A spring's pull rod ends in an eye with a spherical roller bearing, which sits on a shaft between two ears of a robot arm. This part keeps the bearing's inner ring at its place along the shaft.

Measured from the bearing's middle:
- inner ring: bore 50, side face at 14 mm, usable land out to about 62 mm in diameter;
- nearer ear: machined pad, 59 mm in diameter, at 36 mm;
- shaft: 49.96 mm in diameter, passing through both.

The rod's eye swings round the part with an 80 mm opening, and may tilt a little. The rod's pull goes through the shaft, so only light side forces arrive here. One per robot, 1,000 a year.

A plain sleeve does it. Its length is the gap, 36 - 14 = 22 mm. The bore is 50.2 mm, so it slips over the shaft without taking any of the rod's pull.

The outside is free within limits. At 59 mm it covers the ear's pad, stays on the inner ring's land and so clear of the seal, and leaves 10.5 mm all round to the swinging eye. The wall of 4.4 mm is ample for light side forces.

C45 tube is turned and parted off, which wastes little metal. Both ends get 0.5 mm chamfers so that no burr holds the sleeve off its faces. Blackening is enough on a piece that doesn't slide.

The part in CadQuery (millimetres):

```python
"""Eye spacer."""

import cadquery as cq

EYE_BEARING = (50, 90, 28)
EAR_NEAR = -36

result = (
    cq.Workplane("XY", origin=(0, 0, EAR_NEAR))
    .circle(29.5)
    .circle(EYE_BEARING[0] / 2 + 0.1)
    .extrude(-EYE_BEARING[2] / 2 - EAR_NEAR)
    .edges("%CIRCLE")
    .chamfer(0.5)
)
```
